Insulate the rear wall of an incubator chamber that runs from 4 to 80 °C. 600 a year.

Datum: middle of the chamber's lower outside edge, seen from the front. The wall is 546 wide and 692 high. Side insulation 50 thick flanks the chamber and ends flush with the wall; cover its ends too. The cabinet's back panel stands 73.8 behind the wall, and a lagged pipe 22 across climbs between.

Through the wall come wires in grommets, 22.5 across, at (-200, 336), (0, 466) and (210, 156). Screw tips stick out at (±110, 366), (±80, 81) and (±80, 271). Two copper stubs at x 65 and 100, height 126, are brazed with a torch after this part is in place; the gap round them is foamed up later.

Between wall and back panel there are 73.8 mm, and the lagged pipe needs 22. That leaves 51.8, so the slab is 50 thick. Rigid PIR board keeps that thickness and stands 80 °C. At 0.025 W/mK the wall's 0.38 m² loses about 0.19 W/K, or 11 W at 60 K.

The slab is 646 wide, 50 beyond the chamber on each side, so that it closes the joint with the side insulation. It is as high as the wall.

All cut-outs go straight through, so a router makes them in one setting from flat board: 30 mm holes for the grommets, 16 mm ones for the screw tips, and a slot 100 × 62 round the two stubs. The slot leaves 26 mm of air round the stubs. That is too little for a bare flame, which chars PIR and drives poisonous smoke out of it, so cover the slot's walls and the board round it with heat-shield cloth while brazing. The foam poured in afterwards makes up for the lost insulation.

The model, in FreeCAD:

```python
"""Back insulation.

Seen from the front, x runs right from the middle and y up from the floor under the cabinet:
heights here are 323.79 more than from the brief's datum. z runs forward from the slab's rear face to the wall at 50.
"""

import FreeCAD as App
import Part
from FreeCAD import Vector

BOTH = (-1, 1)
LINER_T = 1.21
CHAMBER = 272
FLOOR = 325
ROOF = 1015
WALL = CHAMBER + LINER_T
SLAB = 50
TIP_ROOM = 16
COIL_Z = 500
LINES = {"suction": (100, 7.938), "liquid": (65, 6.35)}  # x and diameter
LINE_Z = (200, 450)
BRAZING_GAP, BRAZING_AT = (100, 62), (sum(x for x, _ in LINES.values()) / 2, LINE_Z[1])  # room for the torch and for heat-shield cloth over the foam
# x and height of each place
DUCT_SCREWS = [(x * 110, 690) for x in BOTH]
COIL_SCREWS = [(x * 80, COIL_Z + z * 95) for x in BOTH for z in BOTH]
LINER_GROMMETS = [(-200, 660), (0, 790), (210, 480)]  # heater, fans, probe and bulb


def holes(places, d):
    """A round cutter through the slab at each place."""
    return [Part.makeCylinder(d / 2, SLAB, Vector(x, y, 0)) for x, y in places]


def slot(length, width, at):
    """A cutter through the slab with round ends, length overall along x."""
    x, y = at
    r = width / 2
    left, right = x - length / 2 + r, x + length / 2 - r
    edges = [
        Part.LineSegment(Vector(left, y - r, 0), Vector(right, y - r, 0)).toShape(),
        Part.Arc(Vector(right, y - r, 0), Vector(right + r, y, 0), Vector(right, y + r, 0)).toShape(),
        Part.LineSegment(Vector(right, y + r, 0), Vector(left, y + r, 0)).toShape(),
        Part.Arc(Vector(left, y + r, 0), Vector(left - r, y, 0), Vector(left, y - r, 0)).toShape(),
    ]
    return Part.Face(Part.Wire(edges)).extrude(Vector(0, 0, SLAB))


slab = Part.makeBox(2 * (WALL + SLAB), ROOF - FLOOR + 2 * LINER_T, SLAB, Vector(-WALL - SLAB, FLOOR - LINER_T, 0))
cutters = holes(LINER_GROMMETS, 30)
cutters += holes(DUCT_SCREWS + COIL_SCREWS, TIP_ROOM)
cutters.append(slot(*BRAZING_GAP, BRAZING_AT))

result = slab.cut(cutters)
Part.show(result)
```
